This is the lower rear panel of a delivery cart's black body. Heights are from the ground, x is back from the middle of the wheelbase, y from the centre line.

The white rear panel ends above it at 410 on the inside; its edge slopes up at 40° toward the outside, where it ends at about 412.4. A rounded corner piece borders it on each side, at about y = ±328 at mid-height and ±314 at the foot. To bond it to, each has a flange 20 wide behind this panel's edge, and a strip 320 long and 32 high lies behind the middle of the top seam. Its outer face must carry on theirs: x is about 441 at the top centre, 430 at the top sides, and 417 at the feet, at 180.

Behind it lies a recess 442 wide with switches up to 338 high. People must reach them, and a charging arm enters lower down, near 190. A hand grip hangs in the recess between 380 and 407 and should stay out of sight, yet be within reach from below.

Sun, rain and knocks. 20 a year, with little money for tools.

The face curves both ways, so flat sheet can't be bent to it, and 20 a year won't pay for an injection mould. I vacuum-form it in 3 mm ASA, which keeps its strength in the sun, then rout the edges and paint it.

The opening is 448 wide, 3 mm wider than the recess on each side. It runs out through the bottom edge, so the charging arm meets nothing. Its top is at 372: above the switches, and low enough to hide the grip. The upper corners have a 32 mm radius, because a sharp corner in formed sheet starts a crack.

That leaves a band about 38 high joining two legs roughly 100 wide. A band that slim needs its neighbours' support, so the edges run 0.8 short of the corners and the rear panel, to be bonded from behind.

The top edge is routed to rise outward at 40°, as the rear panel's does. At 10°, like the edge of the opening, the seam would be 0.8 on the inside but open to about 2.7 at the face. At 40° it is 0.8 right through, measured up the face.

The part in CadQuery (millimetres):

```python
"""Tail."""

import math
import cadquery as cq

WALL = 3  # all panels
SEAM = 0.8  # gap between two panels
HALF_WIDTH, WAIST_Z = 366, 445  # the flank is two arcs that meet at its widest line
UPPER_R, LOWER_R = 1080, 1400  # the flanks are bent one way only
ARCH = [
    (-372, 215, 38, 22, 22), (-428, 292, 38, 21, 22), (-463, 370, 39, 19, 23), (-478, 440, 40, 18, 24),
    (-480, 535, 40, 18, 22), (-471, 630, 39, 19, 19), (-458, 686, 38, 21, 16), (-439, 719, 37, 23, 14),
    (-402, 738, 36, 24, 12), (-330, 753, 35, 24, 11), (-230, 769, 35, 24, 10), (-50, 791, 35, 24, 10),
    (110, 801, 35, 24, 10), (190, 798, 35, 25, 10), (255, 777, 36, 28, 11), (308, 722, 37, 31, 12),
    (359, 598, 38, 30, 12), (389, 445, 39, 26, 12), (391, 320, 39, 24, 12), (372, 140, 39, 22, 12),
]
CROWN_SPAN = 350
CORNER_FULL = 0.6  # how far the corner follows the flank before it turns in
TAIL_BREAK_Z = 411
LEG_Z = 184
NOTCH_HALF, NOTCH_Z, NOTCH_R = 224, 372, 32  # cut-away in the tail
REAR_PULL, TAIL_PULL = 50, 80  # the way that the rear panel and the tail leave their forming tools, in degrees from +z toward +x


def spread(start, end, step):
    """Even values from start to end, about step apart."""
    count = max(round(abs(end - start) / step), 2)
    return [start + (end - start) * k / count for k in range(count + 1)]


def solve(function, low, high):
    """Where a function passes zero between low and high."""
    below = function(low) < 0
    for _ in range(32):
        middle = (low + high) / 2
        low, high = (middle, high) if (function(middle) < 0) == below else (low, middle)
    return middle


def smooth(rows):
    """A natural cubic spline through rows that begin with x, z: its length, and the row at any distance along it."""
    steps = [math.dist(a[:2], b[:2]) for a, b in zip(rows, rows[1:])]
    knots = [0]
    for step in steps:
        knots.append(knots[-1] + step)
    columns = []
    for values in zip(*rows):
        bends = [0.0] * len(rows)
        for _ in range(40):
            for k, (a, b) in enumerate(zip(steps, steps[1:]), 1):
                kink = (values[k + 1] - values[k]) / b - (values[k] - values[k - 1]) / a
                bends[k] = (6 * kink - a * bends[k - 1] - b * bends[k + 1]) / (2 * (a + b))
        columns.append((values, bends))

    def row(s):
        k = sum(knot <= s for knot in knots[1:-1])
        t = (s - knots[k]) / steps[k]
        return [v[k] * (1 - t) + v[k + 1] * t + (m[k] * ((1 - t) ** 3 - 1 + t) + m[k + 1] * (t**3 - t)) * steps[k] ** 2 / 6 for v, m in columns]

    return knots[-1], row


def outward(row, s):
    """The outward normal of a side-view curve that runs from front to rear."""
    a, b = row(s - 0.5), row(s + 0.5)
    return cq.Vector(a[1] - b[1], 0, b[0] - a[0]).normalized()


def closed(*runs):
    """A closed wire: each run of evenly spaced points is a spline (a line, if two), and lines close the gaps between runs."""
    runs, edges = [[cq.Vector(p) for p in run] for run in runs], []
    for run, following in zip(runs, runs[1:] + runs[:1]):
        gap = (following[0] - run[-1]).Length > 1e-4
        if not gap:
            run[-1] = following[0]
        if len(run) > 2:
            edges.append(cq.Edge.makeSpline(run, parameters=list(range(len(run)))))
        elif len(run) == 2:
            edges.append(cq.Edge.makeLine(*run))
        if gap:
            edges.append(cq.Edge.makeLine(run[-1], following[0]))
    return cq.Wire.assembleEdges(edges)


def heading(angle):
    """The direction that lies angle degrees from +z toward +x."""
    return cq.Vector(math.sin(math.radians(angle)), 0, math.cos(math.radians(angle)))


def prism(way, *runs):
    """All that lies inside an outline of runs of points, seen along way."""
    flat = [[cq.Vector(p) - way * (cq.Vector(p).dot(way) + 1200) for p in run] for run in runs]
    return cq.Solid.extrudeLinear(cq.Face.makeFromWires(closed(*flat)), way * 2400)


ARCH_LENGTH, arch = smooth(ARCH)
CREST = solve(lambda s: arch(s)[0] - 110, ARCH_LENGTH / 3, ARCH_LENGTH * 2 / 3)


def flank_y(z, inset=0):
    radius = UPPER_R if z > WAIST_Z else LOWER_R
    return HALF_WIDTH - radius + math.sqrt((radius - inset) ** 2 - (z - WAIST_Z) ** 2)


def place(s, out, y):
    """The point at station s of the arch, out from the flank's edge, at y."""
    x, z = arch(s)[:2]
    return cq.Vector(x, y, z) + outward(arch, s) * out


def on_flank(s, out, inset=0):
    return place(s, out, flank_y(place(s, out, 0).z, inset))


def on_corner(s, out, inset=0):
    """The rounded corner between flank and middle panels."""
    _, z, width, drop, _ = arch(s)
    lean = on_flank(s, 0.5).y - on_flank(s, -0.5).y
    knee_out, knee_y = CORNER_FULL * width, CORNER_FULL * width * lean

    def point(u):
        along_out, along_y = (1 - 2 * u) * knee_out + u * width, (1 - 2 * u) * knee_y - u * drop
        scale = inset / math.hypot(along_out, along_y)
        return 2 * u * (1 - u) * knee_out + u * u * width + along_y * scale, 2 * u * (1 - u) * knee_y - u * u * drop - along_out * scale

    return place(s, out, flank_y(z) + point(solve(lambda u: point(u)[0] - out, -0.3, 2))[1])


def middle_out(s, y, inset=0):
    _, z, width, drop, crown = arch(s)
    return width + crown * ((flank_y(z) - drop) ** 2 - y * y) / CROWN_SPAN**2 - inset


def on_middle(s, y, inset=0):
    """The crowned surface of nose, front, shoulders, rear and tail."""
    return place(s, middle_out(s, y, inset), y)


def middle_half(s):
    """Half the width of the middle panels, which end at the rim of the corners."""
    return on_corner(s, arch(s)[2], WALL).y - SEAM


def station(z=None, x=None, rear=False, point=lambda s: place(s, 0, 0)):
    """The station at which point has that height (in front or at the rear) or that x (on top)."""
    if x is not None:
        return solve(lambda s: point(s).x - x, ARCH_LENGTH / 5, ARCH_LENGTH * 0.8)
    return solve(lambda s: point(s).z - z, *((CREST, ARCH_LENGTH) if rear else (0, CREST)))


def middle_layer(start, end, outer, inner, half=375):
    """A layer of the middle surface between two stations and two insets."""
    def crown(s, inset):
        a, b = on_middle(s, -half, inset), on_middle(s, half, inset)
        return cq.Edge.makeBezier([a, on_middle(s, 0, inset) * 2 - (a + b) * 0.5, b])

    def section(s):
        ends = [cq.Edge.makeLine(on_middle(s, y, outer), on_middle(s, y, inner)) for y in (-half, half)]
        return cq.Wire.assembleEdges([crown(s, outer), ends[1], crown(s, inner), ends[0]])

    return cq.Solid.makeLoft([section(s) for s in spread(start, end, 14)])


def edge_station(y=None, **level):
    """The station at which the inside of a middle panel reaches a level, at y or at its side edge."""
    return station(point=lambda s: on_middle(s, middle_half(s) if y is None else y, WALL), **level)


def across(start=None, end=None, **level):
    """Points on the inside of a middle panel along a level, from y = start to end, or from edge to edge."""
    half = middle_half(edge_station(**level))
    return [on_middle(edge_station(y, **level), y, WALL) for y in spread(-half if start is None else start, half if end is None else end, 60)]


def side_edge(start, end, side):
    return [on_middle(s, side * middle_half(s), WALL) for s in spread(start, end, 20)]


def middle_panel(pull, first, last):
    """A middle panel from one level to another, trimmed along its pull."""
    start, end = edge_station(**first), edge_station(**last)
    outline = prism(heading(pull), across(**first), side_edge(start, end, 1), across(**last)[::-1], side_edge(end, start, -1))
    return cq.Workplane(obj=middle_layer(start - 20, end + 20, 0, WALL)).intersect(cq.Workplane(obj=outline))


tail = middle_panel(TAIL_PULL, dict(z=TAIL_BREAK_Z + WALL, rear=True), dict(z=LEG_Z - 4, rear=True))

# The top edge is cut along the rear panel's pull, so that the seam is as wide at the face as on the inside
top = prism(heading(REAR_PULL), across(-350, 350, z=TAIL_BREAK_Z - 1 - SEAM, rear=True), [(430, 350, 500), (430, -350, 500)])
tail = tail.cut(cq.Workplane(obj=top))

notch = cq.Face.makeFromWires(cq.Workplane("YZ", origin=(440, 0, NOTCH_Z - 150)).rect(2 * NOTCH_HALF, 300).val())
notch = notch.fillet2D(NOTCH_R, notch.Vertices()).translate(heading(TAIL_PULL) * -40)
tail = tail.cut(cq.Workplane(obj=cq.Solid.extrudeLinear(notch, heading(TAIL_PULL) * 80)))

result = tail
```
